Two of these, one per side, join a drone's nose and tail past its cargo bay. In mm: x aft from craft centre, z above ground.

Both sides:
- corner blocks, M3: x −368, −242.5, 212.5, 368, at z 211, 229; frame top z 237.5
- cradle bearing: barrel 22 at (−15, 210), three M3 on a 32 circle, one straight below
- fairing stays, 2.9 tapping screws: 5 either side of x ±145, ±270, z 226
- cable plugs, 28 × 13, through rubber-edged windows, 32 × 20: (±334, 216)

Left:
- servo 40.4 × 20 centred on (55.1, 191), M3 at x 30.35, 79.85, z 186, 196
- regulator, M3: (−111, 201), (−79, 201); grommet, 8: (−95, 229)

Right:
- connector saddle, M3: x −53, z 190.5, 229.5
- a 13 mm post, 34 below the bearing's axis, must be stopped at 21° either way

Bending 40 N m in its plane. 100 yearly.

The two sides differ only in what hangs on them, so I put both sets of holes in one plate. The same way round, it fits left and right, and the shop keeps one drawing.

It is laser-cut from 3 mm 7075 aluminium and anodised. At the ends it is 36.5 mm high. Between x −85 and 90 it deepens to 67.5 mm, because bearing, servo and post cut into it there. The servo's slot is open below, so the servo slides in. Over the open bay, the weakest section is at the windows near its ends, with 10 mm of plate below and 8.5 above: 40,000 × 19 / 10,640 = 71 MPa.

The servo slot's two upper corners each have a 4 mm relief hole centred on them. With sharp corners, the 36.25 mm of plate above would carry 40,000 × 6 / (3 × 36.25²) = 61 MPa, which a sharp corner raises several times, so a crack could start there. The 34.25 mm left above the holes carries 68 MPa. Their round edges raise that three times at most, to about 205 MPa, and the alloy yields at about 500.

The post's stop is a notch in the lower edge, 37.4 mm wide: twice 34 × sin 21° plus the post's 13. It needs no extra piece.

Bearing and saddle screws go into press-in nuts in reamed 4.2 mm seats. Common steel ones take sheet up to about 80 HRB, and 7075-T6 has about 87, so these must be the hardened kind sold for stainless sheet. Five rounded windows take weight out of the shallower parts.

The model, in CadQuery:

```python
"""Side frame. Drawn flat, with its y as the craft's height. Both sides take the same plate."""

import math
import cadquery as cq


def sin(degrees):
    return math.sin(math.radians(degrees))


def cos(degrees):
    return math.cos(math.radians(degrees))


def shifted(points, dx, dy=0):
    return [(x + dx, y + dy) for x, y in points]


def ring(diameter, count, first=0):
    return [(diameter / 2 * cos(first + 360 * k / count), diameter / 2 * sin(first + 360 * k / count)) for k in range(count)]


ARM_Z = 220
BAY_X = -15  # the bay lies a little ahead of the centre
BAY_HALF = 218  # to each bulkhead
PIVOT_Z = 210
CLEAR = {3: 3.4, 4: 4.5}
CLINCH_HOLE = 4.2
DECK_T, DECK_GAP = 1.5, 32
CEILING_Z = ARM_Z + DECK_GAP / 2
TOP_Z = CEILING_Z + DECK_T
FRAME_T = 3
FRAME_HALF = 376
FRAME_LOW = 201
KEEL_Z = 170
KEEL = (-200, -70, 105, 205)  # where the side frame deepens, from the bay's centre
FRAME_WINDOWS = [(-308, -284), (-232, -162), (162, 200), (226, 256), (284, 308)]
BLOCK_SCREW = 8
BLOCK_RISE = 9
ENDS = ("front", "rear")
BAY = {"front": -BAY_X, "rear": BAY_X}
DECK_EDGE = {end: bay + BAY_HALF + DECK_T for end, bay in BAY.items()}
HOLDER_SCREWS = [(19, -19.5), (19, 19.5)]
NODE_AT = (-95, 201)
NODE_SCREWS = (-16, 16)
SERVO = (40.4, 20, 36.7)
SERVO_AXIS = 10.1
SERVO_MID = SERVO_AXIS - SERVO[0] / 2
SERVO_HOLES = [(SERVO_MID + x, y) for x in (-24.75, 24.75) for y in (-5, 5)]
HOUSING_D = 22
HOUSING_SCREWS = ring(32, 3, 270)
LEVER, LEVEL_HORN, LEVEL_LINK = 34, 15, 60
LEVEL_SERVO_AT = (BAY_X + LEVEL_LINK, PIVOT_Z - LEVER + LEVEL_HORN)
SLOT_RELIEF = 4  # the holes that round out the upper corners of the servo's slot
STOP_ANGLE = 21
STOP_D = 13
GROMMET = (8, 5.5, 11, 1.5)  # hole, bore, flange, flange's thickness
TRUNK_Z, LOOP_HOLE = 210, (-95, 229)
TRUNK_WINDOW, TRUNK_CORNER = (334, 216, 32, 20), 5  # x, z and size: at each end of a side frame, wide enough for the plugs
TRUNK_WINDOWS = [(way * TRUNK_WINDOW[0], TRUNK_WINDOW[1]) for way in (-1, 1)]
TRUNK_PLUG_X = -72  # where the halves of the trunk meet, on the right side frame
STAY_X = (-270, -145, 145, 270)
STAY_SCREWS = [(-5, 226), (5, 226)]


def blocks_x(end):
    """The outer face of each corner block, and the way in which it reaches."""
    return (DECK_EDGE[end], 1), (FRAME_HALF, -1)


def window(points, width, height, corner):
    return cq.Workplane("XY").pushPoints(points).rect(width, height).extrude(FRAME_T).edges("|Z").fillet(corner)


FRAME_SCREWS = [(turn * (x + way * BLOCK_SCREW), ARM_Z + z) for turn, end in zip((-1, 1), ENDS) for x, way in blocks_x(end) for z in (-BLOCK_RISE, BLOCK_RISE)]
LEVEL_SERVO_SCREWS = [(LEVEL_SERVO_AT[0] - x, LEVEL_SERVO_AT[1] + z) for x, z in SERVO_HOLES]
TRUNK_SCREWS = [(TRUNK_PLUG_X + x, TRUNK_Z + z) for x, z in HOLDER_SCREWS]
FRAME_SEATS = shifted(HOUSING_SCREWS, BAY_X, PIVOT_Z) + TRUNK_SCREWS  # for clinch nuts

front, fore, aft, rear = [BAY_X + x for x in KEEL]
screws = FRAME_SCREWS + LEVEL_SERVO_SCREWS
screws += [(stay + x, z) for stay in STAY_X for x, z in STAY_SCREWS] + [(NODE_AT[0] + x, NODE_AT[1]) for x in NODE_SCREWS]
slot_x, slot_top = LEVEL_SERVO_AT[0] - SERVO_MID, LEVEL_SERVO_AT[1] + SERVO[1] / 2 + 0.25
slot_width = SERVO[0] + 0.5

frame = (
    cq.Workplane("XY")
    .polyline([(-FRAME_HALF, TOP_Z), (-FRAME_HALF, FRAME_LOW), (front, FRAME_LOW), (fore, KEEL_Z), (aft, KEEL_Z), (rear, FRAME_LOW),
               (FRAME_HALF, FRAME_LOW), (FRAME_HALF, TOP_Z)])
    .close()
    .extrude(FRAME_T)
    .faces(">Z").workplane(origin=(0, 0, 0))
    .moveTo(BAY_X, PIVOT_Z - LEVER)  # the stop's notch
    .rect(2 * LEVER * sin(STOP_ANGLE) + STOP_D, 2 * (LEVER * (1 - cos(STOP_ANGLE)) + STOP_D / 2 + 1))
    .cutThruAll()
    .edges("|Z").fillet(2)
)
frame = (
    frame.faces(">Z").workplane(origin=(0, 0, 0))
    .pushPoints([(BAY_X, PIVOT_Z)]).hole(HOUSING_D + 0.2)
    .moveTo(slot_x, slot_top - SERVO[1]).rect(slot_width, 2 * SERVO[1]).cutThruAll()  # the servo slides in from below
    .pushPoints([(slot_x + way * slot_width / 2, slot_top) for way in (-1, 1)]).hole(SLOT_RELIEF)  # a sharp corner could start a crack
    .pushPoints(screws).hole(CLEAR[3])
    .pushPoints(FRAME_SEATS).hole(CLINCH_HOLE)
    .pushPoints([LOOP_HOLE]).hole(GROMMET[0])
)
for first, last in FRAME_WINDOWS:
    frame = frame.cut(window([((first + last) / 2, ARM_Z)], last - first, 18, 8))
frame = frame.cut(window(TRUNK_WINDOWS, *TRUNK_WINDOW[2:], TRUNK_CORNER))

result = frame
```
